Behind the end plate of a covered linear slide, a block ties the plate to the slide's base, with no screw showing outside. The base has a channel 60 mm wide with an 8 mm thick floor, and two through M5 threads in it, 49 mm apart and 7.75 mm from the plate's inner face. The plate is 5 mm thick, lies against the base's end and has two M4 threads, 35 mm apart and 7 mm above the channel's floor. The next part in the channel stands 22 mm from the plate, and the folded bellows pass 46 mm above the floor. Only the light pull of the bellows and knocks in handling load it. Each stage has three, so 600 are made a year.

The loads are small, so the block is a plain milled aluminium cuboid, 15.5 × 59.8 × 22.5 mm, and stock screws set its size. An M5 × 30 screw through 22.5 mm of height leaves 7.5 mm in the 8 mm floor. An M4 × 20 screw through 15.5 mm of length leaves 4.5 mm in the 5 mm plate. Neither comes out on the far side, so the table face and the outer face stay clean.

At 59.8 mm wide it drops into the channel with 0.1 mm on each side. The M4 holes add 0.25 mm each way, so it places the plate sideways to within 0.35 mm. It does not square it: the M5 holes' 0.5 mm of play, 49 mm apart, lets the block turn by 0.6°. So the plate is held flat against the base's end while the M5 screws are tightened. The M4 heads bear on the inner face, where 6.5 mm remains to the next part, enough for their 4 mm.

The upright and level holes cross in plan, 7 mm apart, which leaves 2 mm of metal between them.

CAD program (build123d, mm):

```python
"""End block.

The origin is on the channel's floor, at mid width of the face under the M4 heads; X runs toward the end plate, whose inner face is at X = 15.5.
"""

from typing import NamedTuple
from build123d import *

UP = (0, 0, 1)
AFT = (-1, 0, 0)
KEY_PLAY = 0.2  # between a block and the channel or pocket that locates it
PITCH = {3: 0.5, 4: 0.7, 5: 0.8, 6: 1, 16: 1.5}  # M16 is a fine thread
CLEARANCE = {3: 3.4, 4: 4.5, 5: 5.5, 6: 6.6}
COUNTERBORE = {4: 7.5, 5: 9, 6: 11}
SUNK_HEAD = {3: (6.72, 2), 5: (11.2, 3), 6: (13.44, 4)}  # ISO 10642: diameter, key
TAP_RUN_OUT = 2  # pitches of drilled hole under a blind thread
REAM_STOCK, REAM_RUN_OUT = 0.2, 1  # a dowel hole is drilled so much smaller, and deeper
DRILL_POINT = 0.3  # its height, in diameters


class Holes(NamedTuple):
    """Like holes in one face. The size is the screw's, or the diameter of a drilled or reamed hole."""
    kind: str  # tapped, clear, counterbored, countersunk, drilled, flat-bottomed or reamed
    size: float
    out: tuple
    mouths: list
    depth: float
    blind: bool = False
    sink: float = 0  # depth of a counterbore


def both(v):
    return (-v, v)


FLOOR_Z = 8
CHANNEL_W = 60
END_SCREWS, END_SCREW_Z = both(17.5), 15  # from inside
SUPPORT_W = CHANNEL_W - KEY_PLAY
SUPPORT_FOOT_H = 22.5
SUPPORT_BOLT_Y = both(24.5)
END_BLOCK_L = 15.5
END_BLOCK_BOLT_HOLES = Holes("clear", 5, UP, [(END_BLOCK_L / 2, y, SUPPORT_FOOT_H) for y in SUPPORT_BOLT_Y], SUPPORT_FOOT_H)
END_BLOCK_PLATE_HOLES = Holes("clear", 4, AFT, [(0, y, END_SCREW_Z - FLOOR_Z) for y in END_SCREWS], END_BLOCK_L)
END_BLOCK_HOLES = [END_BLOCK_BOLT_HOLES, END_BLOCK_PLATE_HOLES]


def outline(corners, plane=Plane.XY):
    """A closed sketch through corners (u, v) or (u, v, radius)."""
    with BuildSketch(plane) as sketch:
        with BuildLine():
            Polyline(*[c[:2] for c in corners], close=True)
        make_face()
        for u, v, r in [c for c in corners if len(c) > 2 and c[2]]:
            fillet(sketch.vertices().sort_by_distance((u, v, 0))[0], r)
    return sketch.sketch


def seats(holes, lift=0):
    """Where the screws of these holes bear, Z pointing out; lift is the thickness that they clamp."""
    return [Location(Plane(Vector(at) + Vector(holes.out) * (lift - holes.sink), z_dir=holes.out)) for at in holes.mouths]


def hole_section(holes):
    """Half of a hole's section, as radius and height from its mouth."""
    size, depth = holes.size, holes.depth
    if holes.kind == "counterbored":
        wall = [(COUNTERBORE[size] / 2, 0), (COUNTERBORE[size] / 2, -holes.sink), (CLEARANCE[size] / 2, -holes.sink), (CLEARANCE[size] / 2, -depth)]
    elif holes.kind == "countersunk":
        wall = [(SUNK_HEAD[size][0] / 2, 0), (CLEARANCE[size] / 2, (CLEARANCE[size] - SUNK_HEAD[size][0]) / 2), (CLEARANCE[size] / 2, -depth)]
    else:
        r = (CLEARANCE[size] if holes.kind == "clear" else size) / 2
        wall = [(r, 0), (r, -depth)]
    if holes.kind == "tapped" and holes.blind:
        core = (size - PITCH[size]) / 2
        wall += [(core, -depth), (core, -depth - TAP_RUN_OUT * PITCH[size])]
    if holes.kind == "reamed" and holes.blind:
        wall += [((size - REAM_STOCK) / 2, z) for z in (-depth, -depth - REAM_RUN_OUT)]
    point = DRILL_POINT * size if holes.kind == "drilled" and holes.blind else 0
    return [(0, 0), *wall, (0, wall[-1][1] - point)]


def drill(*patterns):
    """Cuts hole patterns into the part that is being built."""
    for holes in patterns:
        hole = revolve(outline(hole_section(holes), Plane.XZ), Axis.Z, mode=Mode.PRIVATE)
        with Locations(*seats(holes, holes.sink)):
            add(hole, mode=Mode.SUBTRACT)


with BuildPart() as part:
    Box(END_BLOCK_L, SUPPORT_W, SUPPORT_FOOT_H, align=(Align.MIN, Align.CENTER, Align.MIN))
    drill(*END_BLOCK_HOLES)

result = part.part
```
